A long welded box boom needs cross walls every 900 mm to keep its section square when the head at its end twists it with up to 0.5 kN m. The box is 234 wide and 344 high inside. Seen along the boom, its axis lies 120 from the thick rail wall and 169 above the floor. The skins are 6 mm plate. The side opposite the rail wall is closed last, and the cross walls go in from there. A 10 mm air tube runs through the front part of the boom, up to 56 to one side of the axis and 8 below it. Each boom has five cross walls, so 100 are needed a year.

The twist gives a shear flow of only 500,000 / (2 × 234 × 344) = 3 N/mm, or 0.5 MPa in a 6 mm wall. Strength doesn't set the thickness. I take the 6 mm S355 plate of the skins, so that the walls are nested with them on the laser.

The plate fills the box's section, 234 × 344, and is welded to the rail wall and the floor while the box is still open.

A Ø140 hole on the boom's axis passes the air tube with plenty of room, so the tube can be fed through after the box is closed. At least 44 mm of plate remains beside the hole, which keeps the wall a closed frame.

The part in CadQuery (millimetres):

```python
"""Diaphragm."""

import cadquery as cq

boom_half_w = 120
boom_half_h = 175
skin_t = 6


def corners(x0, x1, y0, y1):
    return [(x0, y0), (x1, y0), (x1, y1), (x0, y1)]


points = corners(-boom_half_w, boom_half_w - skin_t, skin_t - boom_half_h, boom_half_h)
t = skin_t
cuts = [([(0, 0)], 140)]

result = cq.Workplane("XY").polyline(points).close().extrude(t)
for centres, d in cuts:
    holes = cq.Workplane("XY").pushPoints(centres).circle(d / 2).extrude(t)
    result = result.cut(holes)
```
